With two fingers on this part, the user brings a micrometer's contacts against the work until a ratchet clicks, at about 10 N mm. It turns on a stem 5.65 mm across and lifts 0.4 mm at each click. Its front end, the datum, faces a fixed flange 8.4 mm across, 0.15 mm away. A hard toothed ring must be held in it without slipping: 6.515 mm across over its rear 2.4 mm, 5.65 mm in front, with the step between them at 4.75 mm. Behind the ring come a spring 5.8 mm outside and the 6.35 mm head of a fixed screw, which ends at 13 mm. Chips must be kept off the teeth. 3,000 a year, handled with oily fingers.

Ten newton millimetres is only about 2 N at a 4.5 mm radius, so a slim knob, 9 mm across, is enough even with oily fingers. It is turned from free-cutting steel 11SMnPb30, knurled and satin chromed.

Two bores do the inside work. The front one, 5.8 mm, is a skirt that runs on the stem and covers the teeth. At 4.75 mm it steps up to 6.5 mm. The toothed ring is pressed in from behind up to that step, with 0.015 mm of interference in a honed bore. Spring and screw head then fit in the same 6.5 mm bore, with room to lift.

The knob is 13 mm long, so the screw's head lies flush when the ratchet is seated. The first 3 mm are plain and start at 8.4 mm, to match the flange; the diamond knurl covers the rest. The rear edge is rounded to 1 mm.

The model, in FreeCAD:

```python
"""Ratchet knob."""

import FreeCAD as App
import Part
from FreeCAD import Vector
from math import atan2, degrees, hypot, pi, radians, sqrt, tan

EDGE = 0.3
KNURL_HELIX, KNURL_FLANK, KNURL_SINK = 30, 40, 0.02  # rolled diamond knurls, DIN 82 RGE
STEM_D, FLANGE_L, SEAM = 8.4, 3.5, 0.15
KNOB_D, KNOB_L, KNOB_NECK, KNOB_R, KNOB_STARTS, KNOB_DEPTH = 9, 13, 3, 1, 40, 0.15
STEM_NOSE = 4.5
SKIRT_BORE = 5.8
KNOB_BORE = 6.5
BUSH_L = 3.2
BUSH_SEAT = 2.4
TOOTH_H = 0.4
STEM_END = FLANGE_L + STEM_NOSE
ROOT_X = STEM_END - TOOTH_H
SKIRT_L = ROOT_X + BUSH_L - BUSH_SEAT - FLANGE_L - SEAM

ORIGIN, AXIS = Vector(0, 0, 0), Vector(1, 0, 0)


def section(*points):
    return Part.makePolygon([Vector(x, d / 2, 0) for x, d in points])


def start(x, d, edge=EDGE):
    """A diameter that begins at x with a chamfer."""
    return [(x, d - 2 * edge), (x + edge, d)]


def step(x, *diameters):
    return [(x, d) for d in diameters]


def knurled(blank, d, first, length, starts, depth):
    """The blank with the diamonds that two crossing sets of grooves leave standing."""
    root = d / 2 - depth
    long, wide = pi * d / tan(radians(KNURL_HELIX)) / starts / 2, pi * root / starts

    # a straight ridge between two grooves; two crossing ridges share one diamond
    bottom = root - KNURL_SINK
    top = bottom + depth
    foot = long * wide / hypot(long, wide) - KNURL_SINK
    crest = foot - depth * tan(radians(KNURL_FLANK))
    outline = [(-foot, bottom), (foot, bottom), (crest, top), (-crest, top), (-foot, bottom)]
    profile = Part.Face(Part.makePolygon([Vector(-2 * long, y, z) for y, z in outline]))
    ridge = profile.extrude(Vector(4 * long, 0, 0))
    angle = degrees(atan2(wide, long))
    diamond = (
        ridge.rotated(ORIGIN, Vector(0, 0, 1), angle)
        .common(ridge.rotated(ORIGIN, Vector(0, 0, 1), -angle))
        .Solids[0]
    )

    rows = [
        blank.common(diamond.translated(Vector(first + k * long, 0, 0))).Solids[0]
        for k in range(int(length / long) + 1)
    ]
    end = first + length
    cylinder = Part.makeCylinder(root, 3 * end, Vector(-end, 0, 0), AXIS)
    cylinder = cylinder.rotated(ORIGIN, AXIS, 90 / starts - 90)
    core = blank.common(cylinder).Solids[0]
    diamonds = []
    for k, row in enumerate(rows):
        for j in range(starts):
            diamonds.append(row.rotated(ORIGIN, AXIS, (j + k / 2) * 360 / starts))
    return core.multiFuse(diamonds)


KNOB_OUTSIDE = [*start(0, STEM_D, SEAM), (KNOB_NECK - (KNOB_D - STEM_D) / 2, STEM_D), (KNOB_NECK, KNOB_D)]

half = section(
    (KNOB_L, KNOB_D - 2 * KNOB_R),
    (KNOB_L, KNOB_BORE),
    *step(SKIRT_L, KNOB_BORE, SKIRT_BORE),
    (EDGE, SKIRT_BORE),
    (0, SKIRT_BORE + 2 * EDGE),
    *KNOB_OUTSIDE,
    (KNOB_L - KNOB_R, KNOB_D),
)
center = Vector(KNOB_L - KNOB_R, KNOB_D / 2 - KNOB_R, 0)
rounding = Part.Arc(
    center + Vector(0, KNOB_R, 0),
    center + Vector(KNOB_R * sqrt(0.5), KNOB_R * sqrt(0.5), 0),
    center + Vector(KNOB_R, 0, 0),
).toShape()
knob = Part.Face(Part.Wire([*half.Edges, rounding])).revolve(ORIGIN, AXIS, 360)

result = knurled(knob, KNOB_D, KNOB_NECK, KNOB_L - KNOB_NECK, KNOB_STARTS, KNOB_DEPTH)
Part.show(result)
```
